On a low rover, a person standing above or behind must hit the emergency stop with a palm. The button has a 40 mm head, stands 33 mm out, needs a 22.3 mm panel hole and reaches 26 mm behind its panel; its M22 nut is 27 mm across flats and 5 mm thick. Design what holds it on the 2 mm rear wall. From the wall's 22 mm cable port, the wall runs from z −45 to 41, and other switches leave x ±40 free. A cover's lip hangs 45 mm behind the wall and is cut away below z 28. Allow for a 200 N blow, rain and dust. Two are built each year.

The head has to clear the lip and face a palm from two directions, so the button's face leans back at 45° with its centre 67 mm from the wall. That is 22 mm beyond the lip.

At two a year a printed PA12 box beats any mould, and the print allows a closed hood with details inside. It is 60 mm wide with 3 mm walls, open toward the wall, where sealant closes the joint. Outer edges are rounded to 3 mm.

Two cheeks under the face stand 27.6 mm apart and keep the 27 mm nut from turning, since no spanner reaches it.

Four bosses, 11 mm wide and 11 mm deep, take M4 inserts, with screws from inside the wall. A 200 N blow straight down on the head, 90 mm from the wall, tips the box about its lower edge with 18 N m. The upper screws sit 58 mm above that edge and see 155 N each.

The model, in build123d:

```python
"""Stop housing. Open toward the wall, y = 0. Two cheeks under its face keep the button's nut from turning"""

import math
from build123d import *

PANEL_HOLE = 22.3  # IEC 60947-5-1 panel hole
STOP_AT = (67, -10)
STOP_TILT = 45
STOP_FACE = 48
STOP_W = 60
STOP_Z = (-41, 27)
STOP_WALL = 3
STOP_BOSS = 11
STOP_SCREWS = [(i * (STOP_W - STOP_BOSS) / 2, z) for i in (-1, 1) for z in (-35, 17)]
INSERT = (5, 4, 6)  # outside, thread, length


def sin(a):
    return math.sin(math.radians(a))


def cos(a):
    return math.cos(math.radians(a))


def discs(points, d, plane=Plane.XY):
    return [plane * Pos(*p) * Face(Wire.make_circle(d / 2)) for p in points]


STOP_PLANE = Plane((0, *STOP_AT), x_dir=(0, sin(STOP_TILT), -cos(STOP_TILT)), z_dir=(0, cos(STOP_TILT), sin(STOP_TILT)))
PANEL_NUT_AF = 27
PANEL_NUT_H = 5

(bottom, top), t = STOP_Z, STOP_WALL
low, high = (STOP_PLANE.from_local_coords((i * STOP_FACE / 2, 0)) for i in (1, -1))
with BuildPart() as housing:
    with BuildSketch(Plane.YZ):
        Polygon((0, bottom), (low.Y - (low.Z - bottom), bottom), (low.Y, low.Z), (high.Y, high.Z), (0, top), align=None)
    extrude(amount=STOP_W / 2, both=True)
    outer = housing.part
    offset(amount=-t, openings=housing.faces().sort_by(Axis.Y)[0], kind=Kind.INTERSECTION)
    with BuildSketch(Plane.XZ), Locations(*STOP_SCREWS):  # bosses
        Rectangle(STOP_BOSS, STOP_BOSS + 2 * t)
    extrude(amount=-STOP_BOSS)
    with BuildSketch(STOP_PLANE):  # cheeks
        Rectangle(PANEL_NUT_AF / 2, STOP_W)
        Rectangle(PANEL_NUT_AF, PANEL_NUT_AF + 0.6, mode=Mode.SUBTRACT)
    extrude(amount=-t - PANEL_NUT_H)
    add(outer.fillet(t, [e for e in outer.edges() if e.center().Y > 1]), mode=Mode.INTERSECT)
    extrude(discs([(0, 0)], PANEL_HOLE, STOP_PLANE), -t, mode=Mode.SUBTRACT)
    extrude(discs(STOP_SCREWS, INSERT[0], Plane.XZ), -INSERT[2] - 1.5, mode=Mode.SUBTRACT)

result = housing.part
```
